This lid closes a lunar rover, radiates its heat to the sky, and takes the lander's grip. Positions (x, y) are in mm from its middle, y rearward.

- Nylon body: 175 × 250, opening 153 × 228. A 1 mm felt seal is squeezed to 0.8. M2 nuts at (±79, ±116.5) and (±80, ±32) lie 4.2 below the rim, under slots 5.3 wide that point at the middle. Their blocks reach in to x = ±72.7.
- Lander bracket, on top: M4 at (±7.5, -103) from below and (±66, -98.4) from above; 500 N and 55 N m.
- Below: board 132 × 116 with heat pads 10 × 76 at (±36, 0), M2 at (±56, ±32), (-46, 0), (46, -8); radio, M2 at (28, 72), (62, 72); both 7 below the top.
- Through: 6 mm stud (-42, 93); M2.5 (±19, 81) beside leads 24 × 7; earth screw M3 (0, 110); 8 mm grommet (42, 95), panel 1.5.
- Film antenna, 33 × 24 at (67, 95): no metal under its trace.
- Three a year.

The lander pulls near the front edge, far from most of the rover's mass, so the lid is first of all a beam. Ribs 15 mm deep, skin included, lead from a pad at the two middle M4 screws to beside the rim: one across, one along each side and two slanting stays. I estimate 170 to 195 MPa at full load, against a yield of 276, still to be tested.

Everything is milled from one plate of aluminium 6061-T6, which also spreads the board's heat. The skin is 2 mm, thinned to 1.2 mm between the ribs to save weight.

Eight pegs reach 7 mm below the top: 2 mm of lid, 0.8 mm of felt and 4.2 mm to the nuts. They stop metal to metal, so they set the seal's squeeze and slide in the slots as the nylon grows.

Under the film antenna a window of 29 × 20 mm takes an insulating pane. The top is polished and bright anodised to radiate; the rim's edges are chamfered by 0.3 mm. The anodic film insulates, so a ring 7 mm across round the earth screw is masked and stays bare.

CAD program (CadQuery, mm):

```python
"""Lid."""

import math
import cadquery as cq

PITCH = {2: 0.4, 2.5: 0.45, 3: 0.5, 4: 0.7}
TAP_DRILL = {2: 1.6, 2.5: 2.05, 3: 2.5, 4: 3.3}
CLEAR = {2: 2.4, 2.5: 2.9, 3: 3.4, 4: 4.5}
SINK = {2: 4.5}
POINT = 0.3  # a drill's point, in diameters
EDGE_BREAK = 0.3  # chamfer on the lid's rim, which a hand meets
LID_W, LID_L, LID_T, LID_R = 170, 245, 2, 6
PEG_D = 5
PEG_H = 7
LID_RIB_H, LID_RIB_T, LID_RIB_X, LID_RIB_END, STAY_T, STAY_END = 15, 2.5, 69.5, -24, 4, -62  # they carry 20 g at launch from the lander's bracket to the rim
HOLD_PAD, POST_BOSS_D, POST_TAP = (28, 15), 9, 10
LID_SKIN, SKIN_END, LAND_X, LAND_L, LID_CORNER = 1.2, 62, 29, 80, 3.5  # thinned between the ribs and the lands that carry the board
LID_SCREWS = [(sx * x, sy * y) for x, y in ((79, 116.5), (80, 32)) for sx in (1, -1) for sy in (1, -1)]
BOARD_SCREWS = [(sx * 56, sy * 32) for sx in (1, -1) for sy in (1, -1)] + [(-46, 0), (46, -8)]
EARTH_AT = (0, 110)
ANTENNA_AT = (-42, 93)
ANTENNA_HOLE = 6.2
PATCH_AT = (67, 95)
PANE_W = 29
PANE_L = 20
RADIO_AT = (45, 72)
RADIO_HOLES = 34
RADIO_TAP = 4
GROMMET_AT = (42, 95)
GROMMET_HOLE = 8
GROMMET_PANEL = 1.5
GROMMET_SEAT = 14
BLOCK_AT = (0, 81)
BLOCK_SCREW_X = 19
LEAD_SLOT = (24, 7)
BRACKET_Y = -110
ARM_L = 67
ARM_ANGLE = 10
HOLD_X = 7.5
HOLD_Y = 7
POST_AT = [(s * ARM_L * math.cos(math.radians(ARM_ANGLE)), ARM_L * math.sin(math.radians(ARM_ANGLE))) for s in (1, -1)]
BLOCK_SCREWS = [(BLOCK_AT[0] + s * BLOCK_SCREW_X, BLOCK_AT[1]) for s in (1, -1)]
POST_SCREWS = [(x, BRACKET_Y + y) for x, y in POST_AT]
HOLD_AT = [(s * HOLD_X, HOLD_Y) for s in (1, -1)]
HOLD_SCREWS = [(x, BRACKET_Y + y) for x, y in HOLD_AT]
RADIO_SCREWS = [(RADIO_AT[0] + s * RADIO_HOLES / 2, RADIO_AT[1]) for s in (1, -1)]


def turned(outline):
    """A solid of revolution about z from (diameter, z) corners."""
    return cq.Workplane("XZ").polyline([(d / 2, z) for d, z in outline]).close().revolve(360, (0, 0, 0), (0, 1, 0))


def blind_tap(size, depth):
    """A tapped blind hole from z = 0 downward, with the drilled hole and its point beyond."""
    drill, floor = TAP_DRILL[size], -depth - 3 * PITCH[size]
    return turned([(0, 0), (size, 0), (size, -depth), (drill, -depth), (drill, floor), (0, floor - POINT * drill)])


def rounded_plate(width, length, thickness, radius):
    """A plate from z = 0 downward with rounded corners."""
    return cq.Workplane("XY").rect(width, length).extrude(-thickness).edges("|Z").fillet(radius)


LID_HOLES = {CLEAR[2.5]: BLOCK_SCREWS, CLEAR[3]: [EARTH_AT], CLEAR[4]: HOLD_SCREWS, ANTENNA_HOLE: [ANTENNA_AT], GROMMET_HOLE: [GROMMET_AT]}


def lid_plan():
    """The ribs under the lid: a cross rib, two side ribs and two stays from a pad under the lander's bracket; and the thinned field they stand in."""
    front, inside = BRACKET_Y + HOLD_Y, LID_RIB_X - LID_RIB_T / 2
    outside, half = LID_RIB_X + LID_RIB_T / 2, LID_RIB_T / 2
    root, foot = (HOLD_X, front), (inside - STAY_T / 4, STAY_END)
    run, rise = foot[0] - root[0], foot[1] - root[1]
    angle = math.atan2(rise, run)

    # the outline, with the bays between the ribs still filled
    stay = (
        cq.Workplane("XY")
        .center((root[0] + foot[0]) / 2, (root[1] + foot[1]) / 2)
        .slot2D(math.hypot(run, rise) + STAY_T, STAY_T, math.degrees(angle))
        .extrude(-LID_RIB_H)
    )
    outline = (
        cq.Workplane("XY")
        .moveTo(0, front - half)
        .lineTo(LID_RIB_X, front - half)
        .tangentArcPoint((outside, front), relative=False)
        .lineTo(outside, LID_RIB_END)
        .threePointArc((LID_RIB_X, LID_RIB_END + half), (inside, LID_RIB_END))
        .lineTo(inside, STAY_END)
        .lineTo(*foot)
        .lineTo(*root)
        .lineTo(0, front)
        .close()
        .extrude(-LID_RIB_H)
        .union(stay)
        .mirror("YZ", union=True)
        .union(rounded_plate(*HOLD_PAD, LID_RIB_H, LID_CORNER).translate((0, front - 1, 0)))
    )
    inner_corners = [
        (HOLD_PAD[0] / 2, front - half),  # pad to cross rib
        (HOLD_PAD[0] / 2, front - 1 + HOLD_PAD[1] / 2),  # pad to stay
        (inside, STAY_END + STAY_T / 2),  # stay to side rib
    ]
    uprights = outline.edges("|Z")
    edges = [
        uprights.edges(cq.selectors.NearestToPointSelector((s * x, y, -LID_RIB_H / 2))).val()
        for x, y in inner_corners
        for s in (1, -1)
    ]
    outline = outline.newObject(edges).fillet(LID_CORNER)

    # the bay between cross rib, side rib and stay, around the post's boss
    drop = STAY_T / 2 / math.cos(angle)
    tip = HOLD_X + (half + drop) / math.tan(angle)
    top = front + (inside - HOLD_X) * math.tan(angle) - drop
    boss = cq.Workplane("XY").pushPoints(POST_SCREWS[:1]).circle(POST_BOSS_D / 2).extrude(-LID_RIB_H)
    bay = (
        cq.Workplane("XY")
        .polyline([(tip, front + half), (inside, front + half), (inside, top)])
        .close()
        .extrude(-LID_RIB_H)
        .cut(boss)
        .edges("|Z")
        .fillet(LID_CORNER)
    )
    ribs = outline.cut(bay).cut(bay.mirror("YZ"))

    side = [
        (inside, front),
        (inside, -LAND_L / 2),
        (LAND_X, -LAND_L / 2),
        (LAND_X, LAND_L / 2),
        (inside, LAND_L / 2),
        (inside, SKIN_END),
    ]
    field = (
        cq.Workplane("XY", origin=(0, 0, -LID_SKIN))
        .polyline(side + [(-x, y) for x, y in reversed(side)])
        .close()
        .extrude(-LID_T)
        .edges("|Z and (not <Y)")
        .fillet(LID_CORNER)
    )
    return ribs, field


ribs, field = lid_plan()
lid = (
    rounded_plate(LID_W, LID_L, LID_T, LID_R)
    .faces("|Z")
    .edges()
    .chamfer(EDGE_BREAK)
    # for the umbilical's leads
    .cut(cq.Workplane("XY").pushPoints([BLOCK_AT]).slot2D(*LEAD_SLOT).extrude(-LID_T))
    .cut(rounded_plate(PANE_W, PANE_L, LID_T, LID_CORNER).translate((*PATCH_AT, 0)))
    .cut(field)
    .union(ribs)
    .union(cq.Workplane("XY").pushPoints(LID_SCREWS + RADIO_SCREWS).circle(PEG_D / 2).extrude(-PEG_H))
)
for diameter, places in LID_HOLES.items():
    lid = lid.pushPoints(places).hole(diameter)
lid = lid.pushPoints(LID_SCREWS + BOARD_SCREWS).cskHole(CLEAR[2], SINK[2], 90)
for x, y in POST_SCREWS:
    lid = lid.cut(blind_tap(4, POST_TAP).translate((x, y, 0)))
for x, y in RADIO_SCREWS:
    lid = lid.cut(blind_tap(2, RADIO_TAP).rotate((0, 0, 0), (0, 1, 0), 180).translate((x, y, -PEG_H)))
lid = lid.pushPoints([GROMMET_AT]).hole(GROMMET_SEAT, LID_T - GROMMET_PANEL)  # thinned to the grommet's groove

result = lid
```
